A robot vacuum needs a panel for the middle of its top, round the camera and three buttons. Measured from the robot's centre (x right, y forward) and from the top cover's seat, it fills a U-shaped opening 141.2 mm wide, with a rear radius of 70.6, and ends 4.9 high; a finger trough 138.6 wide begins at y 91, and the handle at y 104. It takes a 38.2 light ring at (0, 59), 14 mm buttons at (±41, 59), and a camera pane of 37.8 × 14.3 in plan, with round ends, centred at (0, −39.5), 3 below the seat and leaning 30° to face forward with a free view; the camera itself is fixed to the chassis, with its lens 2.4 behind the pane's centre. Round the pane the cover has an opening 120 wide, from y −60 to 20, with rear corners of radius 55; it also offers slots 5.2 long at y −6 and 84, with catch edges at x ±66, 6.6 below the seat, and 300,000 panels are needed a year.

The panel must hold the camera's sunken pane, guide buttons and come off for repair without visible screws. I mould it in PC, which takes a polish and lets snap hooks bend.

- The top is 2 mm thick and the rim 1.6 mm. Two narrow ears run on past y 91 and frame the finger trough.
- A dish 12.5 mm deep carries the pane on a 2 mm ledge. Its front edge lies 64 mm ahead of the lens and 10 mm above it, so the view is free from about 9° upward.
- The light ring gets a 38.4 mm hole in a shallow dished seat, and the small buttons get 14.4 mm holes.
- Four hooks, 5 mm wide and 1.3 mm thick, overlap their catch edges by 0.5 mm. Even if only the 6.6 mm below the seat bent, the strain would be 1.5 × 1.3 × 0.5 / 6.6² = 2.2 %, which PC bears at assembly. Their barbs slope on both sides, so a pried panel lets go.

The part in CadQuery (millimetres):

```python
"""Centre panel. z counts from the floor, so the cover's seat lies at z 81.6."""

import math
import cadquery as cq

WALL, THICK, DRAFT = 2, 3, 0.6  # walls of covers, walls that carry
ROOF_Z = 78.6
SEAT_Z = ROOF_Z + THICK
PANEL_R, PANEL_Z, PANEL_FRONT = 70.3, 86.5, 91
DISH = [(74, 19, -32, -26, 2.8, 2.8), (77.5, 31, -39, -13, 14, 7), (81.5, 45, -47.5, 2, 30, 10), (84.5, 58, -58, 15, 50, 11), (86.6, 68, -68, 24, 66, 11)]  # z, half width, rear, front, corner radii
CAMERA_AT, CAMERA_TILT, CAMERA_PANE = (0, -39.5, 78.6), 30, (38, 14.5)
BUTTON_Y = 59
BUTTON_X = 41
KEY_D = 14
RING_D = 38.2
KEYS = [(0, BUTTON_Y), (BUTTON_X, BUTTON_Y), (-BUTTON_X, BUTTON_Y)]
HANDLE_REAR = 104
FINGER_HALF = 67.5
FINGER_R = 6
PANEL_HOOKS = [(66, -6), (66, 84)]
HOOK_Z = 75
HOOK_W = 5

CAMERA = cq.Plane(cq.Location(CAMERA_AT, (-CAMERA_TILT, 0, 0)))


def u_shape(r, front, z):
    return (
        cq.Workplane("XY", origin=(0, 0, z))
        .moveTo(r, 0)
        .lineTo(r, front)
        .lineTo(-r, front)
        .lineTo(-r, 0)
        .threePointArc((0, -r), (r, 0))
        .close()
    )


def hook(x, y, top):
    """A pair of snap hooks whose barbs point outward; their sloping backs let a pried cover go."""
    side = [(x - 2, top), (x + 0.55, top), (x + 0.55, SEAT_Z), (x, SEAT_Z), (x, HOOK_Z), (x + 0.53, HOOK_Z - 0.3), (x + 0.53, HOOK_Z - 0.7), (x - 0.3, HOOK_Z - 2.2), (x - 2, HOOK_Z - 2.2)]
    blade = (
        cq.Workplane("XY", origin=(x - 0.15, y, top))
        .rect(2.3, HOOK_W)
        .extrude(HOOK_Z - 2.2 - top, taper=DRAFT)
    )
    return (
        cq.Workplane("XZ", origin=(0, y, 0))
        .polyline(side)
        .close()
        .extrude(5, both=True)
        .intersect(blade)
        .mirror("YZ", union=True)
    )


def dish(drop=0.0):
    sections = []
    for z, half, rear, front, big, small in DISH:
        b, s = (r * (1 - math.sqrt(0.5)) for r in (big, small))
        outline = (
            cq.Workplane("XY", origin=(0, 0, z - drop))
            .moveTo(-half, rear + big)
            .threePointArc((b - half, rear + b), (big - half, rear))
            .lineTo(half - big, rear)
            .threePointArc((half - b, rear + b), (half, rear + big))
            .lineTo(half, front - small)
            .threePointArc((half - s, front - s), (half - small, front))
            .lineTo(small - half, front)
            .threePointArc((s - half, front - s), (-half, front - small))
            .close()
        )
        sections.append(outline.val())
    return cq.Workplane(obj=cq.Solid.makeLoft(sections))


def camera_slab(grow, low, high):
    """An upright oblong between two planes of the camera's window."""
    slab = cq.Workplane(CAMERA).workplane(offset=low).rect(80, 80).extrude(high - low)
    return (
        cq.Workplane("XY", origin=(0, CAMERA_AT[1], 60))
        .slot2D(CAMERA_PANE[0] + 2 * grow, CAMERA_PANE[1] + 2 * grow)
        .extrude(40)
        .intersect(slab)
    )


under = PANEL_Z - WALL

# its two ears frame the trough behind the handle
finger = (
    cq.Sketch()
    .rect(2 * FINGER_HALF, HANDLE_REAR + 20 - PANEL_FRONT)
    .vertices()
    .fillet(FINGER_R)
)
finger_y = (PANEL_FRONT + HANDLE_REAR + 20) / 2
trough = (
    cq.Workplane("XY", origin=(0, finger_y, SEAT_Z))
    .placeSketch(finger)
    .extrude(PANEL_Z - SEAT_Z, taper=-DRAFT)
)
trough_edge = (
    cq.Workplane("XY", origin=(0, finger_y, PANEL_Z - 0.9))
    .placeSketch(finger)
    .extrude(1, taper=-45)
)
panel = (
    u_shape(PANEL_R, HANDLE_REAR - 0.5, SEAT_Z)
    .extrude(PANEL_Z - SEAT_Z, taper=DRAFT)
    .cut(trough)
    .cut(trough_edge)
    .cut(u_shape(PANEL_R - 1.6, PANEL_FRONT - 1.8, SEAT_Z).extrude(under - SEAT_Z))
)
for x, y in PANEL_HOOKS:
    panel = panel.union(hook(x, y, under + 0.1))
panel = panel.union(dish(WALL)).cut(dish())

# bezel and seat of the camera's window
panel = (
    panel.union(camera_slab(2, -3.4, 0.3))
    .cut(camera_slab(0, -1.2, 6))
    .cut(camera_slab(-2, -8, 0))
)

# dished seat of the main button; holes for the two small ones
seat = (
    cq.Workplane("XY", origin=(0, BUTTON_Y, under))
    .circle(48 / 2)
    .extrude(-0.8)
)
seat_dish = (
    cq.Workplane("XZ", origin=(0, BUTTON_Y, 0))
    .polyline([(0, 82), (RING_D / 2 + 0.1, 82), (RING_D / 2 + 0.1, PANEL_Z - 1.6), (23, PANEL_Z), (0, PANEL_Z)])
    .close()
    .revolve(360, (0, 0), (0, 1))
)
key_holes = (
    cq.Workplane("XY", origin=(0, 0, under))
    .pushPoints(KEYS[1:])
    .circle((KEY_D + 0.4) / 2)
    .extrude(WALL)
)
result = panel.union(seat).cut(seat_dish).cut(key_holes)
```
